- Edges one half of a side wall of a lift-off lid, and locates the lid on the base.
- Datum: middle of the 520 mm side, on the plane where lid and base meet. This piece serves the half from the middle to one corner.
- The base carries a tongue 4 mm high, 7.2 mm wide at its root and 5 at its tip. The lid must rest on the shoulders beside it.
- The lid's wall is 8 mm thick and its edge lies 6 mm from the joint plane.
- A latch recess takes the first 37 mm from the middle.
- At the corner, 260 mm out, a similar rim meets this one at 90 degrees.
- Rivets of 4.8 mm cross the wall at 45, 223 and 243 mm, all 12.5 mm from the joint.
- The latch presses the joint together with 170 N, half of it here. Sideways, the lid can push with 90 N.
- Need: 6,000 a year, unpainted.

One section has to grip the wall and receive the tongue, so it is an H: a slot on each side of a 1.5 mm web. Extruded 6063 aluminium, anodised, gives both slots in one piece without paint.

The slot at the joint is 8.4 mm wide and 4.5 deep. The tongue has 0.6 mm a side at its root and more at its tip, so the lid finds its place easily. With 0.5 mm left over the tongue, the lid rests on the shoulders. The slot behind the web is also 8.4 mm, for the 8 mm wall, and its legs reach 22 mm from the joint, well past the rivets.

The bar is sawn square at 39 mm, 2 mm clear of the recess, and mitred at 45 degrees at the corner. The mitre is set back 0.5 mm so that it can't hold the corner open. Three 5.0 mm holes go through both legs; the one at 45 mm keeps 3.5 mm of metal to the sawn end.

CAD program (CadQuery, mm):

```python
"""Right lid rim."""

import cadquery as cq

DEPTH = 520
PLY = 8
WALL = 1.5
FLUTE_W = 2.4
FLUTE_DEEP = 0.25
FLUTE_PITCH = 7
GROOVE_LEG = 22
SLOT = PLY + 0.4
GROOVE_H = 4.5
MITRE_GAP = 0.5
GROOVE_BACK = GROOVE_H + WALL
RIVET_HOLE = 5
RIM_RIVET = 12.5
BRACE_RIVETS = (17, 37)
DISH_RIVET = 45
POCKET_W = 74
DISH_GAP = POCKET_W / 2 + 2


def flutes(start, end, face):
    """The outline of a fluted face, as pairs of (along, out), from start down to end."""
    count = round((start - end) / FLUTE_PITCH)
    middles = [start + (end - start) * n / count for n in range(1, count)]
    return [p for m in middles for p in [(m + FLUTE_W / 2, face), (m, face - FLUTE_DEEP), (m - FLUTE_W / 2, face)]]


def groove():
    """A channel that grips a panel's edge."""
    outside = PLY / 2 + WALL
    half = [
        (-GROOVE_H, SLOT / 2),
        (0, SLOT / 2),
        (0, outside),
        *flutes(0, -GROOVE_LEG, outside),
        (-GROOVE_LEG, outside),
        (-GROOVE_LEG, SLOT / 2),
        (-GROOVE_BACK, SLOT / 2),
    ]
    return [(y, z - PLY / 2) for y, z in half] + [(y, -z - PLY / 2) for y, z in reversed(half)]


length = DEPTH
corner = length / 2 - MITRE_GAP
rivets = [(DISH_RIVET, -RIM_RIVET), *[(length / 2 - a, -RIM_RIVET) for a in BRACE_RIVETS]]

bar = (
    cq.Workplane("YZ", origin=(DISH_GAP, 0, 0))
    .polyline(groove())
    .close()
    .extrude(corner + PLY - DISH_GAP)
)

# The far end is bevelled at 45 degrees, longest at the top
reach = 2 * GROOVE_LEG
bevel = (
    cq.Workplane("XZ")
    .polyline([(corner - reach, -reach), (corner + reach, -reach), (corner + reach, reach)])
    .close()
    .extrude(reach, both=True)
)

result = (
    bar.cut(bevel)
    .copyWorkplane(cq.Workplane("XY", origin=(0, 0, WALL)))
    .pushPoints(rivets)
    .hole(RIVET_HOLE)
)
```
